- A soft finger that curls toward the work under air pressure and spreads under vacuum. Ripe vegetables touch it.
- Datum: the underside of its rigid holder.
- The holder's pocket is 22 × 44.4 mm, corners R5.2, with a flat roof 14 mm above the datum. Inside the finger's root sits a plug, 16.2 × 38.6 mm, from 0.8 to 10.8 mm above the datum. It is pushed in from above, with a tapered nose that starts at 12.2 × 34.6 mm. A Ø10 air neck and two Ø5.5 stops at ±15 mm rise from plug to roof.
- The root must seal and hold between plug and roof.
- Tip at most 75 mm below the datum. The next finger is centred 62 mm to the side.
- At 100 kPa: 17 N at the tip held straight, or 25 mm inward when free. Under vacuum, to −60 kPa: 15 mm outward.
- 110 cycles a minute, three million in all.
- 2,000 a year.

Food contact and large repeated stretch point to food-grade silicone, here 70 Shore A. It is moulded in one piece round a split core that leaves through the root, so no bonded seam crosses the strained parts.

Three bellows at 16.5 mm pitch stand on the back of a 3.5 mm gripping wall. Air on about 1,080 mm² at the first bellows gives 108 N, some 14 mm from that wall's middle: 1.5 N m, where the tip force needs 17 × 49 mm = 0.83 N m. Bellows walls are 2.2 mm. The valleys stretch most, so they are round-bottomed hoops with 3.5 mm walls. Force, travel and life are still to be tested.

The root is a cuff of 21.6 × 44 mm with 2.8 mm walls. Its inward lip is 4 mm thick in a 3.2 mm space, so it is squeezed by 20 % and both seals and holds. The lip's opening, 12.4 × 35.8 mm, lets the plug's nose start. The tip is 58 mm below the datum and hollow, to keep walls even.

The model, in build123d:

```python
"""Finger."""

from build123d import *

def inset(outline, by):
    """A rounded rectangle (thick, wide, radius), smaller all round."""
    return outline[0] - 2 * by, outline[1] - 2 * by, outline[2] - by


EDGE = 0.3  # margin for picking the edges to blend, clear of the trimmed face
LEAD = 0.5  # radius in the corner under the lip and round each dimple's floor
CUFF, CUFF_BORE = (21.6, 44, 5), (16, 38.4, 3.5)  # the finger's root: thick, wide, corner radius
POCKET_H = 14
THROAT = (12.4, 35.8, 3)  # inside the lip at the cuff's end
LIP_T, LIP_FITTED, LIP_LEAD = 4, 3.2, 1  # the lip is squeezed by 20 % and fills 72 % of its gland
LIP_Z = POCKET_H - LIP_FITTED
LIP_TOP = LIP_Z + LIP_T
FINGER_W, FINGER_L = 50, 58  # as moulded; gripping stretches it by 2 to 3
CROWNS = (19.5, 21.5, 23)  # x of each bellows' crown; they follow the bow of the gripping wall
BELLOWS_FIRST, BELLOWS_PITCH, BELLOWS_H = 9, 16.5, 13.3
BELLOWS_LAST = BELLOWS_FIRST + (len(CROWNS) - 1) * BELLOWS_PITCH
BELLOWS_W, BELLOWS_CORNER, BELLOWS_ROUND = 48, 16, 6.5
VALLEY_X, VALLEY, VALLEY_ROUND = 10, (36, 28, 12), 1.5  # each valley is a round-bottomed hoop
WALL, HOOP_WALL, GRIP_WALL = 2.2, 3.5, 3.5
PASSAGE = (16, VALLEY[1] - 2 * HOOP_WALL, 7.8)  # nearly round, so the hoops carry the air's pull without bending
FLOOR_ROUND = CUFF_BORE[2]  # where the chambers meet the gripping wall
CUFF_BLEND, BORE_BLEND = 2, 3  # from the cuff into the first bellows, outside and inside
END_BLEND, END_W, END_SUNK = 1, 40, 0.1  # from the valleys into the gripping wall
RUN_OUT, TRIM_X = -40, -8.5  # bellows are built on past the gripping wall, then trimmed within it
STRIP_T, STRIP_R, TIP_R = 6.2, 2.1, 1.8
STRIP = [(1, -10.2, 36), (-1.5, -11.6, 44), (-4, -12.5, 48.5), (-8, -13, FINGER_W), (-16, -12.7, FINGER_W), (-25, -12, FINGER_W),
         (-34, -11.4, FINGER_W), (-43, -11.1, FINGER_W), (-50, -11.3, 49), (-54, -11.5, 47), (-FINGER_L, -11.2, 43)]  # z, x of the gripping face, width
WEDGE = [(-44, 13.5, 46.6, 12), (-50.5, 11.5, 46, 11), (-55, 4.5, 44, 7), (-FINGER_L, -2.5, 38, 3)]  # z, x of the back, width, corner
WEDGE_BLEND = 2
TIP_HOLLOW = [(-18, -BELLOWS_LAST), (-18, -55.5), (-2, -55.5), (8.5, -49.5), (8.5, -BELLOWS_LAST)]  # x, z: for even walls
TIP_HOLLOW_W, TIP_HOLLOW_R, TIP_HOLLOW_BLEND = 38, 4.5, 1.5
DIMPLE, DIMPLE_R, DIMPLE_Y = [(-4.5, -47.5), (-4.5, -55), (4, -47.5)], 0.8, 21.6  # x and z of the sunk triangle in each side of the tip; its floor
BACK = (Align.MAX, Align.CENTER)


def level(part, z):
    """The flat faces at height z."""
    return part.faces().filter_by(Plane.XY).filter_by_position(Axis.Z, z - 0.01, z + 0.01)


def rims(part, *heights):
    return [edge for z in heights for face in level(part, z) for edge in face.outer_wire().edges()]


def bellows(wall, hoop, hoop_x, cuff, cuff_x, blend):
    """Three bellows, the hoops between them and the cuff above, all blended: their outside with no wall, or the air inside that wall."""
    with BuildPart() as folds:
        for k, crown in enumerate(CROWNS):
            with BuildSketch(Plane(origin=(crown - wall, 0, -BELLOWS_FIRST - k * BELLOWS_PITCH))):
                RectangleRounded(*inset((crown - RUN_OUT, BELLOWS_W, BELLOWS_CORNER), wall), align=BACK)
            extrude(amount=BELLOWS_H / 2 - wall, both=True)
        fillet(folds.edges().filter_by(Plane.XY), BELLOWS_ROUND - wall)
        for shape, x, z, radius in ((hoop, hoop_x, -BELLOWS_LAST, VALLEY_ROUND + wall), (cuff, cuff_x, LIP_Z, blend)):
            with BuildSketch(Plane(origin=(x, 0, -BELLOWS_FIRST))):
                RectangleRounded(*shape, align=BACK)
            extrude(amount=z + BELLOWS_FIRST)
            fillet(folds.edges(Select.NEW), radius)
    return folds.part


def gripping_wall():
    with BuildPart() as wall:
        for z, x, width in STRIP:
            with BuildSketch(Plane.XY.offset(z)):
                with Locations((x + STRIP_T / 2, 0)):
                    RectangleRounded(STRIP_T, width, STRIP_R)
        loft()
        fillet(rims(wall, -FINGER_L), TIP_R)
    return wall.part


def tip_hollow():
    with BuildPart() as hollow:
        with BuildSketch(Plane.XZ):
            Polygon(*TIP_HOLLOW, align=None)
        extrude(amount=TIP_HOLLOW_W / 2, both=True)
        fillet(hollow.edges().sort_by(Axis.Z)[:-4], TIP_HOLLOW_R)
    return hollow.part


def air_way():
    """Chambers, passage, cuff and throat. Their floor runs on from the cuff's bore without a step, so the gripping wall is unbroken."""
    bore_x = CUFF_BORE[0] / 2
    bore = (bore_x - RUN_OUT / 2, *CUFF_BORE[1:])
    chambers, hollow = bellows(WALL, PASSAGE, VALLEY_X - HOOP_WALL, bore, bore_x, BORE_BLEND), tip_hollow()
    with BuildPart() as air:
        add(chambers)
        add(hollow)
        fillet(air.edges(Select.NEW), TIP_HOLLOW_BLEND)
        with BuildSketch(Plane.XZ):
            with BuildLine():
                floor = Spline((-bore_x, 0), *[(x + GRIP_WALL, z) for z, x, _ in STRIP[3:]], tangents=[(0, -1), (0, -1)])
                Polyline(floor @ 1, (RUN_OUT, -FINGER_L), (RUN_OUT, LIP_TOP), (-bore_x, LIP_TOP), floor @ 0)
            make_face()
        extrude(amount=FINGER_W, both=True, mode=Mode.SUBTRACT)
        fillet(air.edges(Select.NEW).sort_by(Axis.Z)[:-1], FLOOR_ROUND)
        fillet(rims(air, LIP_Z), LEAD)
        with BuildSketch(Plane.XY.offset(LIP_Z)):
            RectangleRounded(*THROAT)
        extrude(amount=LIP_T)
    return air.part


def finger_skin():
    folds, wall = bellows(0, VALLEY, VALLEY_X, CUFF, CUFF[0] / 2, CUFF_BLEND), gripping_wall()
    with BuildPart() as skin:
        for z, back, width, corner in WEDGE:  # tip
            with BuildSketch(Plane.XY.offset(z)) as section:
                with Locations(((back + TRIM_X) / 2, 0)):
                    Rectangle(back - TRIM_X, width)
                fillet(section.vertices().group_by(Axis.X)[-1], corner)
        loft()
        split(folds, Plane.YZ.offset(TRIM_X), mode=Mode.ADD)
        fillet([edge for edge in skin.edges(Select.NEW) if edge.center().X > TRIM_X + EDGE], WEDGE_BLEND)
        with BuildSketch(Plane.XZ):  # the valleys end in blends on the gripping wall's back
            with BuildLine():
                bow = Spline(*[(x + STRIP_T - END_SUNK, z) for z, x, width in STRIP if width == FINGER_W])
                Polyline(bow @ 1, (TRIM_X - 1, (bow @ 1).Y), (TRIM_X - 1, (bow @ 0).Y), bow @ 0)
            make_face()
        extrude(amount=END_W / 2, both=True)
        fillet([edge for edge in skin.edges(Select.NEW) if abs(abs(edge.center().Y) - VALLEY[1] / 2) < 0.01], END_BLEND)
        with BuildSketch(Plane.XZ.offset(DIMPLE_Y), Plane.XZ.offset(-FINGER_W / 2)) as dimple:
            Polygon(*DIMPLE, align=None)
            fillet(dimple.vertices(), DIMPLE_R)
        extrude(amount=FINGER_W / 2 - DIMPLE_Y, mode=Mode.SUBTRACT)
        fillet([edge for edge in skin.edges(Select.LAST) if abs(abs(edge.center().Y) - DIMPLE_Y) < 0.01], LEAD)
        with BuildSketch(Plane.XY.offset(LIP_TOP)):
            RectangleRounded(*CUFF)
        extrude(amount=-LIP_TOP - BELLOWS_FIRST / 2)
        chamfer(rims(skin, LIP_TOP), LIP_LEAD)
        add(wall)
    return skin.part


skin, air = finger_skin(), air_way()
with BuildPart() as finger:
    add(skin)
    add(air, mode=Mode.SUBTRACT)

result = finger.part
```
